Between a printer's door frame and its hot chamber lies a gap that the operator reaches through; two identical pieces line it as a closed rectangular passage, so 600 are needed a year. The door frame's opening is 660 × 344 mm with 1.5 mm corners, and its rear face, to which the passage is welded, lies 112 mm from the chamber's wall. On that wall a silicone sponge frame, 10 mm thick, 650 × 334 mm inside and 674 × 358 mm outside, is to be squeezed to 8 mm by the passage's edge. The chamber runs near 180 °C and grows as it warms, while the door frame stays cooler.

A passage folded from one strip would close around the press brake's punch. An L with a single fold comes off freely, and two of them make the rectangle.

I use 1.5 mm stainless 304. It stands the heat, and a thin wall of a poor conductor carries little of it to the door frame. The inside matches the 660 × 344 mm opening, so its four faces run on from the frame's without a step for powder to settle on. The fold's 1.5 mm inside radius matches the frame's at two corners. At the two seams the passage is square inside, so the frame's rounded corner stands 0.6 mm proud there.

The long leg runs 1.5 mm past the opening's width. It therefore covers the end of the other piece's short leg, and each of the two seams gets an edge to weld along.

Each piece is 104 mm deep, which leaves 8 mm for the sponge. The edge meets the sponge 5 mm from its inner side, so the chamber can grow and slide without losing the seal.

The part in build123d (millimetres):

```python
"""Throat half: one of the two pieces of the passage.

x = 0 and z = 0 lie on the passage's middle, with z up. The door frame's rear face is at y = 12, the chamber's wall at y = 124.
"""

import math
from build123d import *

SKIN = 1.5
SURROUND = 10
CHAMBER_Y = (126, 694)
LINER = 2
THROAT_X = (-380, 280)
THROAT_Z = (1068, 1412)
ADD = Mode.ADD
EAST = (1, 0, 0)
REAR = (0, 1, 0)
UP = (0, 0, 1)
AXES = {"x": EAST, "y": REAR, "z": UP}


def across(axis, at):
    """The sketch plane square to an axis. Its coordinates are (y, z), (x, z) or (x, y)."""
    return {"x": Plane.YZ.offset(at), "y": Plane.XZ.offset(-at), "z": Plane.XY.offset(at)}[axis]


def outline(plane, points):
    """A sketch of a polygon; a third number rounds that corner."""
    corners = []
    for before, here, after in zip([points[-1], *points], points, [*points[1:], points[0]]):
        at = Vector(*here[:2])
        if len(here) < 3:
            corners.append([at])
            continue
        a, b = (Vector(*before[:2]) - at).normalized(), (Vector(*after[:2]) - at).normalized()
        half = math.acos(a.dot(b)) / 2
        leg = here[2] / math.tan(half)
        corners.append([at + a * leg, at + (a + b).normalized() * (here[2] / math.sin(half) - here[2]), at + b * leg])
    edges = [Edge.make_three_point_arc(*c) for c in corners if len(c) > 1]
    edges += [Edge.make_line(c[-1], n[0]) for c, n in zip(corners, [*corners[1:], corners[0]]) if (c[-1] - n[0]).length > 1e-6]
    return plane * Face(Wire(edges))


def prism(axis, start, end, points, mode=ADD):
    extrude(outline(across(axis, start), points), amount=end - start, dir=AXES[axis], mode=mode)


def beside(path, by):
    """A line of corners moved to its left."""
    ways = [(Vector(*b[:2]) - Vector(*a[:2])).normalized() for a, b in zip(path, path[1:])]
    sides = [Vector(-w.Y, w.X) for w in ways]
    moved = [Vector(*at[:2]) + (a + b) * (by / (1 + a.dot(b))) for at, a, b in zip(path, [sides[0], *sides], [*sides, sides[-1]])]
    return [(m.X, m.Y) for m in moved]


def folded(axis, start, end, path, t, mode=ADD):
    """Sheet folded along a path, with the metal on its left (t > 0) or right. Inside radius: one thickness, or a corner's third number."""
    near, far = [at[:2] for at in path], beside(path, t)
    for k, (a, b, c) in enumerate(zip(path, path[1:], path[2:]), 1):
        inside = b[2] if len(b) > 2 else abs(t)
        outer = ((b[0] - a[0]) * (c[1] - b[1]) - (b[1] - a[1]) * (c[0] - b[0])) * t > 0
        near[k], far[k] = (*near[k], inside + abs(t) * outer), (*far[k], inside + abs(t) * (not outer))
    prism(axis, start, end, near + far[::-1], mode)


THROAT_GASKET = (10, 8)  # silicone sponge, free and under the throat's edge

with BuildPart() as p:
    x, z = (THROAT_X[1] - THROAT_X[0]) / 2, (THROAT_Z[1] - THROAT_Z[0]) / 2
    folded("y", SURROUND + 2, CHAMBER_Y[0] - LINER - THROAT_GASKET[1], [(-x - SKIN, z), (x, z), (x, -z)], SKIN)

result = p.part
```
